- Closes the rear end of a welded robot hull and holds everything fixed there. 100 a year.
- Datum: centre line x = 0, hull's bottom edge z = 0, in mm.
- Welded between two steel sides 250.7 apart. A cover lies on top at z 245.5.
- A battery, 150 wide, slides through from z 95 to 220 on a tray whose top is at z 95. Its flange, 175 wide, takes M4 screws at x ±82.5, z 122.5 and 192.5.
- Panel fittings reach through within x ±86, z 15 to 80.
- M4 screws come from outside only. Rear panel: x ±113, z 12, 100, 167, 234, and (0, 238). Bumpers: x ±113, z 31 and 71. Battery door: x ±95, z 101.5 and 213.5.
- Load: the 12.5 kg battery jolted at 3 g, 370 N on its four screws.
- Washed with a hose; disinfectant splashes.

Every screw comes from outside and the back is closed off, so the plate itself has to hold the threads. At 4.76 mm it gives an M4 thread nearly seven turns. The battery puts only 370 / 4 = 93 N on each of its screws. Thinner sheet would need 21 separate nuts.

S235 welds to the steel sides. A laser cuts the outline, both windows and the holes in one go, and the plate needs no bends.

The battery window is 153 × 128, which leaves 1.5 mm at each side. Its lower edge lies 0.5 mm below the tray's top, so the battery slides on the tray and not on a cut edge. The flange still bears on 11 mm of plate at each side.

The lower window, 190 × 70, clears all the panel fittings and their nuts together. A 12.5 mm bridge remains between the two windows. The plate is coated after welding, with the hull.

The part in build123d (millimetres):

```python
"""Rear bulkhead, drawn flat: y is the brief's z plus 118, and the outer face lies on z = 0."""

from collections import defaultdict
from math import acos, atan2, cos, degrees, sin, tan
from typing import NamedTuple
from build123d import *

SKIN = 1.52
SHEET = 2.66
THICK = 4.76
EDGE_BREAK = 0.3  # on cut edges that a hand meets
HULL_X = 128
HULL_LOW = 118
COVER_Z = 365
HULL_TOP = COVER_Z - SKIN
HULL_IN = HULL_X - SHEET
BATTERY_W = 150
BATTERY_H = 125
BATTERY_Z = 213
Z = Vector(0, 0, 1)
SIDES = (1, -1)


def at(point, up=Z, x=None):
    return Location(Plane(Vector(point), x_dir=x, z_dir=up) if x else Plane(Vector(point), z_dir=up))


def corners(w, h, x=0, y=0):
    return [(x + i * w / 2, y + j * h / 2) for i, j in ((1, 1), (-1, 1), (-1, -1), (1, -1))]


def rounded(points, r):
    return [(*p, r) for p in points]


def both_sides(half):
    """A symmetric outline from its half on the plus side of the first coordinate."""
    return half + [(-p[0], *p[1:]) for p in reversed(half) if p[0]]


def path(points):
    """The lines (a, b) and arcs (a, middle, b) of a closed outline. A third number rounds a corner, or chamfers it if negative."""
    turns = []
    for before, here, after in zip(points[-1:] + points[:-1], points, points[1:] + points[:1]):
        p, r = Vector(*here[:2]), here[2] if len(here) > 2 else 0
        u, v = (Vector(*before[:2]) - p).normalized(), (Vector(*after[:2]) - p).normalized()
        half = acos(max(-1, min(1, u.dot(v)))) / 2
        if r > 0:
            turns.append((p + u * (r / tan(half)), p + (u + v).normalized() * (r / sin(half) - r), p + v * (r / tan(half))))
        else:
            turns.append((p - u * r, p - v * r) if r else (p,))
    runs = []
    for turn, following in zip(turns, turns[1:] + turns[:1]):
        runs += [turn] * (len(turn) > 1) + [(turn[-1], following[0])] * ((turn[-1] - following[0]).length > 1e-6)
    return runs


def outline(points, plane=Plane.XY):
    edges = [Edge.make_line(*run) if len(run) == 2 else Edge.make_three_point_arc(*run) for run in path(list(points))]
    with BuildSketch(plane) as sketch:
        add(Face(Wire(edges)))
    return sketch.sketch


def drill(bores):
    add([Solid.revolve(outline(b.section(), Plane.XZ).face(), 360, Axis.Z).moved(at(b.at, b.along)) for b in bores], mode=Mode.SUBTRACT)


def xy(z, points):
    return [(p[0], p[1], z, *p[2:]) for p in points]


def holes(points, d, kind=""):
    return [(p, d, kind) for p in points]


class Panel(NamedTuple):
    """One flat of a bent piece, drawn to the mould lines. A fourth number rounds a corner."""
    corners: list
    holes: list = []
    windows: list = []
    slots: list = []  # (end, end, width)

    def edges(self):
        points = [Vector(*p[:3]) for p in self.corners]
        return list(zip(points, points[1:] + points[:1]))

    def normal(self):
        return sum((a.cross(b) for a, b in self.edges()), Vector()).normalized()


class Bend(NamedTuple):
    parent: int
    child: int
    start: Vector
    end: Vector
    out: Vector  # from the parent toward the bend
    on: Vector  # from the bend into the child
    angle: float  # in radians; positive toward the side where the metal lies
    setback: float


class Sheet:
    """Panels that share edges, bent with an inside radius of one thickness. The metal lies toward `side` of the first panel."""

    def __init__(self, t, side, *panels):
        self.t, self.panels, self.bends, self.trims = t, panels, [], defaultdict(list)
        normal, (a, b) = panels[0].normal(), max(panels[0].edges(), key=lambda e: round((e[1] - e[0]).length, 3))
        self.planes = [Plane(a, b - a, normal if normal.dot(side) > 0 else -normal)]
        for child in range(1, len(panels)):
            self.hinge(child)

    def hinge(self, child):
        for parent in range(child):
            for a, b in self.panels[parent].edges():
                way = (b - a).normalized()
                for c, d in self.panels[child].edges():
                    spans = [(0, (b - a).length), sorted(((c - a).dot(way), (d - a).dot(way)))]
                    low, high = max(s[0] for s in spans), min(s[1] for s in spans)
                    if max((p - a).cross(way).length for p in (c, d)) > 1e-3 or high - low < 1:
                        continue
                    up, out = self.planes[parent].z_dir, way.cross(self.panels[parent].normal())
                    on = self.panels[child].normal().cross((d - c).normalized())
                    angle = atan2(on.dot(up), on.dot(out))
                    setback = self.t * (2 if angle > 0 else 1) * tan(abs(angle) / 2)
                    start, end = a + way * low, a + way * high
                    self.bends.append(Bend(parent, child, start, end, out, on, angle, setback))
                    self.planes.append(Plane(start, on, up * cos(angle) - out * sin(angle)))
                    for k, inward, span in zip((parent, child), (-out, on), spans):
                        self.trims[k].append([start, end, end + inward * setback, start + inward * setback])
                        for p, beyond, rest in ((start, -way, low - span[0]), (end, way, span[1] - high)):
                            wide, deep = (self.t, setback + self.t) if rest > 4 * self.t else (rest + 4 * self.t, setback)  # a relief, or an open corner
                            self.trims[k].append([p, p + beyond * wide, p + beyond * wide + inward * deep, p + inward * deep])
                    return
        raise ValueError("a panel shares no edge with those before it")

    def local(self, k, points):
        return [(*tuple(self.planes[k].to_local_coords(Vector(*p[:3])))[:2], *p[3:]) for p in map(tuple, points)]

    def flat(self, k, skip=()):
        """Panel k between its bends, in its own plane."""
        panel = self.panels[k]
        with BuildSketch() as sketch:
            add(outline(self.local(k, panel.corners)))
            for cut in (*self.trims[k], *panel.windows):
                add(outline(self.local(k, cut)), mode=Mode.SUBTRACT)
            for p, q, width in panel.slots:
                a, b = (Vector(v) for v in self.local(k, (p, q)))
                with Locations((a + b) / 2):
                    SlotCenterToCenter((b - a).length, width, degrees(atan2(b.Y - a.Y, b.X - a.X)), mode=Mode.SUBTRACT)
            for p, d, _ in (h for h in panel.holes if h not in skip):
                with Locations(*self.local(k, [p])):
                    Circle(d / 2, mode=Mode.SUBTRACT)
        return sketch.faces().sort_by(SortBy.AREA)[-1]


def cut_edges(sheet, k, solid):
    """The edges of panel k's outline and windows, on both faces; not those of its round holes, nor those where a bend begins."""
    roots = [(b.start + way * b.setback, b.end - b.start) for b in sheet.bends for panel, way in ((b.parent, -b.out), (b.child, b.on)) if panel == k]
    up = sheet.planes[k].z_dir

    def at_bend(middle):
        return any(abs((middle - p).dot(up.cross(run).normalized())) < 0.01 and 0 < (middle - p).dot(run) < run.dot(run) for p, run in roots)

    return [e for e in solid.edges() if abs((e % 0.5).dot(up)) < 0.01 and not e.is_closed and not at_bend(e @ 0.5)]


def fold(sheet, broken=False):
    """Adds the panels and the bends between them to the part being built. A `broken` piece has its cut edges chamfered: it is too large to tumble, and is brushed as a blank."""
    t = sheet.t
    solids = [Solid.extrude(plane.from_local_coords(sheet.flat(k)), plane.z_dir * t) for k, plane in enumerate(sheet.planes)]
    if broken:
        solids = [solid.chamfer(EDGE_BREAK, None, cut_edges(sheet, k, solid)) for k, solid in enumerate(solids)]
    for bend in sheet.bends:
        up, root = sheet.planes[bend.parent].z_dir, bend.start - bend.out * bend.setback
        across = Face(Wire.make_polygon([root, root + bend.end - bend.start, root + bend.end - bend.start + up * t, root + up * t]))
        inward = up if bend.angle > 0 else -up
        solids.append(Solid.revolve(across, abs(degrees(bend.angle)), Axis(root + inward * (2 * t if bend.angle > 0 else t), bend.out.cross(inward))))
    add(solids)


def plate(t, points, holes=(), windows=(), slots=()):
    """A flat piece on z = 0, from outlines and holes in (x, y)."""
    return Sheet(t, Z, Panel(xy(0, points), [((*p, 0), d, kind) for p, d, kind in holes], [xy(0, w) for w in windows], [((*p, 0), (*q, 0), w) for p, q, w in slots]))


PANEL_SCREWS = [(s * 113, z) for s in SIDES for z in (130, 218, 285, 352)] + [(0, 356)]
BUMPER_X, BUMPER_Z, BUMPER_PITCH = 113, 169, 40
BUMPER_SCREWS = [(s * BUMPER_X, BUMPER_Z + k * BUMPER_PITCH / 2) for s in SIDES for k in SIDES]
BATTERY_MID = BATTERY_Z + BATTERY_H / 2
DOOR_SCREWS = corners(190, 112, 0, BATTERY_MID)
BATTERY_SCREWS = corners(165, 70, 0, BATTERY_MID)


def rear_bulkhead():
    return plate(THICK, both_sides([(HULL_IN, HULL_LOW), (HULL_IN, HULL_TOP)]), holes(PANEL_SCREWS + BUMPER_SCREWS + DOOR_SCREWS + BATTERY_SCREWS, 4, "tap"),
                 [rounded(corners(BATTERY_W + 3, BATTERY_H + 3, 0, BATTERY_MID + 1), 3), rounded(corners(190, 70, 0, 165), 8)])


def on(body, frame, *points):
    return [(body, frame * Pos(p)) for p in points]


sheet = rear_bulkhead()
countersinks = ()
broken = False

with BuildPart() as part:
    fold(sheet, broken)
    if countersinks:
        drill(countersinks)

result = part.part
```
